By turning a knob on top, the owner of a robotic mower raises or lowers its cutting unit, some 17 N in weight, by 20 mm in under eight turns; it mustn't creep while mowing. This part links the two. Heights are in mm above the ground. An acetal nut, 13 high, travels with the unit from z 130-143 up to z 150-163. The housing's lid goes on from above and has a 10.1 bore from z 169 to 190, coned out to 11.4 over its lowest 1.2; it must keep hose water out. Above it sits the knob, whose bore is 8.2 with a flat and runs from z 190.1 up to a web at z 199; an M4 screw from the top holds it. The part must stay put both ways along its axis. We need 40,000 a year.

The 20 mm in under eight turns leads to a Tr12 x 3 thread: 6.7 turns. Its lead angle is 5.2°, and at a friction coefficient of 0.15 the friction angle is 8.5°, so the load can't turn it back.

I turn it from 303 stainless steel, which cuts freely and won't rust in the damp bore. The thread runs from z 126 to 161, with a chamfer below to start the nut. A 15 mm collar just under the lid stops upward movement; the knob, screwed on top, stops it downward. Above the collar nothing is wider than 10 mm, so the lid slides on over it.

An O-ring in a groove at z 179 keeps water out and adds some drag. The top is an 8 mm stub with a milled flat, through which the knob turns the spindle, and a tapped M4 hole for the knob's screw.

CAD program (build123d, mm):

```python
"""Spindle."""

import math
from build123d import *

LEAD_D = 12
LEAD = 3
LEAD_DEEP = 1.75
LEAD_ROOT = 0.96
SPINDLE_TIP, SPINDLE_BOSS, SPINDLE_TOP = 126, (169, 190), 199
SPINDLE_D, SPINDLE_STUB, KNOB_FLAT, KNOB_TAP = 10, 8, 3, 9
SPINDLE_RELIEF, SPINDLE_COLLAR = (8.2, 161), (15, 166, 168.9)  # diameter, from z, to z
SPINDLE_SEAL, SPINDLE_GROOVE = 179, 7.6  # for an O-ring 7.5 x 1.5


def lean(angle):
    return math.tan(math.radians(angle))


def peg(x, y, z0, z1, d, draft=1.0):
    """A round of diameter d at z0 that narrows toward z1 by the draft; a negative draft widens it."""
    at, tip = Plane((x, y, z0), x_dir=(1, 0, 0), z_dir=(0, 0, z1 - z0)), d / 2 - abs(z1 - z0) * lean(draft)
    return Solid.make_cone(d / 2, tip, abs(z1 - z0), at) if draft else Solid.make_cylinder(d / 2, abs(z1 - z0), at)


def sleeve(x, y, z0, z1, outside, inside, draft=1.0):
    """A round wall, rooted at z0 and drafted on both faces."""
    return peg(x, y, z0, z1, outside, draft).cut(peg(x, y, z0, z1, inside, -draft))


def turned(profile, x=0.0, y=0.0):
    """An (r, z) profile turned about an upright axis."""
    return Solid.revolve(Face(Wire.make_polygon([(r, 0, z) for r, z in profile])), 360, Axis.Z).moved(Pos(x, y, 0))


def slab(x0, x1, y0, y1, z0, z1):
    return Solid.make_box(x1 - x0, y1 - y0, z1 - z0, Plane((x0, y0, z0)))


def cut(*shapes):
    add(list(shapes), mode=Mode.SUBTRACT)


def helical(root, mouth, wide, z0, z1):
    """The turns of a right-handed groove whose flanks enclose 30 degrees, so wide at its root."""
    open_by = abs(mouth - root) * lean(15)
    section = Face(Wire.make_polygon([(root, 0, -wide / 2), (mouth, 0, -wide / 2 - open_by), (mouth, 0, wide / 2 + open_by), (root, 0, wide / 2)]))
    turn = Solid.sweep(section, Wire([Edge.make_helix(LEAD, LEAD, root)]), is_frenet=True)
    return [turn.moved(Pos(0, 0, z0 + LEAD * k)) for k in range(math.ceil((z1 - z0) / LEAD))]


(relief, relief_z), (collar, low, high), shoulder = SPINDLE_RELIEF, SPINDLE_COLLAR, SPINDLE_BOSS[1]
steps = [(0, SPINDLE_TIP), (LEAD_D - 3.6, SPINDLE_TIP), (LEAD_D, SPINDLE_TIP + 1.8), (LEAD_D, relief_z), (relief, relief_z), (relief, low), (collar, low), (collar, high), (SPINDLE_D, high),
         (SPINDLE_D, shoulder - 0.5), (SPINDLE_D - 1, shoulder), (SPINDLE_STUB, shoulder), (SPINDLE_STUB, SPINDLE_TOP - 0.4), (SPINDLE_STUB - 0.8, SPINDLE_TOP), (0, SPINDLE_TOP)]
with BuildPart() as spindle:
    add(turned([(d / 2, z) for d, z in steps]))
    for groove in helical(LEAD_D / 2 - LEAD_DEEP, LEAD_D / 2 + 0.3, LEAD_ROOT, SPINDLE_TIP - LEAD, relief_z + 0.5):
        cut(groove)
    cut(sleeve(0, 0, SPINDLE_SEAL - 1, SPINDLE_SEAL + 1, collar, SPINDLE_GROOVE, 0), slab(KNOB_FLAT, 6, -6, 6, shoulder + 0.1, SPINDLE_TOP))
    cut(turned([(r, SPINDLE_TOP - deep) for r, deep in ((0, 0), (2, 0), (2, KNOB_TAP), (1.65, KNOB_TAP), (1.65, KNOB_TAP + 3), (0, KNOB_TAP + 4))]))  # M4 for the knob

result = spindle.part
```
